- Carries the right wheel's swinging arm in a 4.5 kg floor robot and keeps spray out of the dry body.
- Datum: robot's centre on the floor; x outward, y rearward, z up.
- Chassis: underside at z = 22.5, opening x = 71.7 to 137.3, y = -67.3 to 26.3, closed behind by a wall. Screw bosses (2.9 mm) at (84, -71), (112, -71), (67.5, 0), (141.5, -38).
- Arm: 4 mm pivot pin, 65 long, at y = -58, z = 30; hub from x = 75.4 to 133.6. Wheel centre y = -2, radius 27.
- Swing: 2° up, where the arm's crown reaches z = 59.3 at y = -31; 28° down, where its horn (x = 112 to 122) has its rear flank at y = -38.6, z = 62. Both ends need stops.
- Spring: pulls forward with 18 N at x = 118, z = 71; its hook bears at y = 17.1. A rib of the upper frame runs above it along x = 118, with its underside at z = 81.
- Lift switch on z = 63: screws 9.5 apart about (103.5, -28.2).
- Motor's lead: 2.4 mm thick, comes up from the arm at x = 79, between y = -45, z = 58 (2° up) and y = -33, z = 48 (28° down).
- Worst load: 44 N up at the wheel.
- 50,000 a year.

The box takes pivot, spring and stop loads at once, so it is moulded in glass-filled nylon with 3 mm walls. It is open below for the wheel and behind, where the chassis wall closes it.

The pivot holes are 3.96 mm, to grip the 4 mm pin; two slides form them. The side walls leave the arm's hub about 0.3 mm at each end.

The robot's whole weight on the wheel presses the arm's crown on the roof with 44 × 56/27 = 91 N. A pad 0.7 mm thick meets it there. A slot in roof and front wall lets the horn through, and its rear end stops the drop.

The spring's hook lies round a 3 mm peg on a T-shaped post 10 mm deep. At the post's root 18 N × 8 mm gives about 3 MPa. Two bosses in the roof take the switch, and an oblong hole passes the motor's lead. At 28° down the lead leaves the arm under the hole's rear end, but 12 mm below the roof, which is room to bend forward into the hole with a radius of about 10 mm.

Four ears, 2 mm thick, lie under the chassis floor, so the whole module comes out downward.

CAD program (CadQuery, mm):

```python
"""Right wheel box. It is drawn with x outward and mirrored at the end, so the finished solid lies at negative x."""

import math
import cadquery as cq

DRAFT = 0.6  # degrees, on every moulded wall over 3 mm high
WALL = 3  # the box's walls and roof
THIN = 2  # the ears
BIG, SMALL = 2.9, 2.2  # tapping screws
PILOT = {BIG: 2.3, SMALL: 1.7}
CLEAR = {BIG: 3.3, SMALL: 2.5}


def polar(r, angle, centre=(0, 0)):
    return (centre[0] + r * math.cos(math.radians(angle)), centre[1] + r * math.sin(math.radians(angle)))


SWITCH_PITCH = 9.5
LEVER_HOME = 9.2
FLOOR_Z = 22.5
DECK_RIB_Z = 81
TYRE_R = 27
ARM_X, PIVOT_Y, PIVOT_Z, ARM_L = 112, -58, 30, 56
RISE, DROP = -2, 28  # degrees that the wheel has dropped from its place on a level floor, at its upper and lower stop
MODULE = 0.6
PINION = 11
GEAR = 43
CENTRES = MODULE * (PINION + GEAR) / 2
TRAIN = (35, 15, 5)  # lines of centres, from the wheel toward the motor
SECOND = polar(CENTRES, TRAIN[0])
FIRST = polar(CENTRES, TRAIN[1], SECOND)
CASE_R = 16
HORN_L, HORN_W, HORN_ANGLE, HORN_H = 41, 7, 85, 10
HORN_SHOULDER = 37
HORN_TIP_R = 2.6
BOX_IN, BOX_OUT, BOX_FRONT, BOX_BACK, BOX_TOP = 72, 137, -67, 26, 63
BOX_SCREWS = [(84, -71), (112, -71), (67.5, 0), (141.5, -38)]
SPRING_X, SPRING_Z, SPRING_Y = 118, 71, 14
SPRING_PEG_Y, SPRING_PEG_R = SPRING_Y + 1.6, 1.5
MOTOR_WIRE_HOLE = (80, -42)


def level(z, at=(0, 0)):
    return cq.Workplane("XY", origin=(at[0], at[1], z))


def rect(z, x0, x1, y0, y1):
    return level(z, ((x0 + x1) / 2, (y0 + y1) / 2)).rect(x1 - x0, y1 - y0)


def arm_point(place, drop=0):
    """(y, z) of a place on the arm, with the wheel dropped by so many degrees."""
    slope = -math.degrees(math.asin((PIVOT_Z - TYRE_R) / ARM_L)) - drop
    return polar(place[1], slope + 90, polar(ARM_L - place[0], slope, (PIVOT_Y, PIVOT_Z)))


def horn_point(along, behind=0, drop=0):
    return arm_point(polar(behind, HORN_ANGLE + 90, polar(along, HORN_ANGLE, (ARM_L, 0))), drop)


DROP_SWITCH = (103.5, horn_point(HORN_L, 0, DROP)[0] + HORN_TIP_R + LEVER_HOME)


def box_plan(inset, back):
    x0, x1, front, radius = BOX_IN + inset, BOX_OUT - inset, BOX_FRONT + inset, 5 - inset
    return (
        level(FLOOR_Z)
        .moveTo(x0, back)
        .lineTo(x0, front + radius)
        .tangentArcPoint((x0 + radius, front), relative=False)
        .lineTo(x1 - radius, front)
        .tangentArcPoint((x1, front + radius), relative=False)
        .lineTo(x1, back)
        .close()
    )


ceiling, ears = BOX_TOP - WALL, FLOOR_Z - THIN

box = box_plan(0, BOX_BACK).extrude(BOX_TOP - FLOOR_Z, taper=DRAFT)
box = box.cut(box_plan(WALL, BOX_BACK + 5).extrude(ceiling - FLOOR_Z, taper=DRAFT))

inside = box_plan(WALL, BOX_BACK).extrude(ears - FLOOR_Z)
for x, y in BOX_SCREWS:
    toward = (0, 1) if y < BOX_FRONT else (1, 0) if x < BOX_IN else (-1, 0)
    ear = (
        level(FLOOR_Z, (x + 5 * toward[0], y + 5 * toward[1]))
        .slot2D(18, 8, 90 * toward[1])
        .extrude(ears - FLOOR_Z)
    )
    box = box.union(ear.cut(inside))
box = box.cut(level(ears).pushPoints(BOX_SCREWS).circle(CLEAR[BIG] / 2).extrude(THIN))
box = box.cut(
    cq.Workplane("YZ", origin=(BOX_IN - 1, PIVOT_Y, PIVOT_Z)).circle(3.96 / 2).extrude(BOX_OUT - BOX_IN + 2)
)

# the slot's end stops the horn's shoulder, and the pad the arm's crown
slot_end = horn_point(HORN_SHOULDER, HORN_W / 2, DROP)[0]
box = box.cut(
    rect(BOX_TOP, ARM_X - 0.5, ARM_X + HORN_H + 0.5, BOX_FRONT - 1, slot_end)
    .extrude(ceiling - 14 - BOX_TOP, taper=DRAFT)
)
crown_stop = arm_point(FIRST, RISE)[1] + CASE_R + 0.3
box = box.union(rect(ceiling, ARM_X, ARM_X + 8, -34, -26).extrude(crown_stop - ceiling))

# the spring's hook lies on the post, round a peg that ends just under a rib of the upper frame
post_top = SPRING_Z - 0.5
for half_width, depth in ((4, 3.2), (1, 10)):
    box = box.union(
        rect(BOX_TOP, SPRING_X - half_width, SPRING_X + half_width, SPRING_Y, SPRING_Y + depth)
        .extrude(post_top - BOX_TOP, taper=DRAFT)
    )
box = box.union(
    level(post_top, (SPRING_X, SPRING_PEG_Y))
    .circle(SPRING_PEG_R)
    .extrude(DECK_RIB_Z - 0.4 - post_top, taper=DRAFT)
)

# switch bosses and the motor lead's hole
for way in (1, -1):
    switch = (DROP_SWITCH[0] + way * SWITCH_PITCH / 2, DROP_SWITCH[1])
    box = box.union(level(ceiling, switch).circle(2.5).extrude(BOX_TOP - 7 - ceiling, taper=DRAFT))
    box = box.cut(level(BOX_TOP, switch).circle((PILOT[SMALL] + 0.06) / 2).extrude(-7, taper=DRAFT))
box = box.cut(level(BOX_TOP, MOTOR_WIRE_HOLE).slot2D(18, 8, 90).extrude(-WALL))

result = box.mirror("YZ")
```
